Each time a strapping machine draws band, a brake arm swings through 12°. The arm's pivot is its own end, a plated 10 mm rod that passes through an 11 mm hole in a 3 mm mild-steel plate of the painted frame and stands out 58 mm behind it; a 10 mm wide collar goes on the rod's end. Design the bearing for this rod, fixed to the plate's rear face. The band loads the arm with up to 100 N, 154 mm in front of that face, and play in the pivot may let the band line wander by 2 mm either way at most. It runs dry in cardboard dust, and 1,500 are needed a year.

A slow swing through 12° doesn't call for a ball bearing. A plain steel sleeve is enough, and S235 welds to the plate.

Length matters most, because the load hangs far out in front. The rod leaves 58 − 10 = 48 mm, and I use 45 mm. The bore is 10.4 mm, so the rod can tilt 0.4 mm over 45 mm. At the band that is 0.4 / 45 × (154 + 22.5) = 1.6 mm either way, inside the 2 mm allowed. The front edge carries 100 × (154 + 45) / 45 = 442 N.

The outside is 20 mm, which leaves a 4.8 mm wall beside the weld. The sleeve is turned from bar and reamed, with 0.3 mm chamfers on its outer edges. The bore is masked when the frame is coated, since paint would use up the play.

CAD program (FreeCAD, mm):

```python
"""Pivot sleeve."""

import FreeCAD as App
import Part
from FreeCAD import Vector

ROD = 10
SLEEVE_L = 45

sleeve = Part.makeCylinder(20 / 2, SLEEVE_L)
rims = [e for e in sleeve.Edges if isinstance(e.Curve, Part.Circle)]
sleeve = sleeve.makeChamfer(0.3, rims)

bore = Part.makeCylinder((ROD + 0.4) / 2, SLEEVE_L + 2, Vector(0, 0, -1))

result = sleeve.cut(bore)
Part.show(result)
```
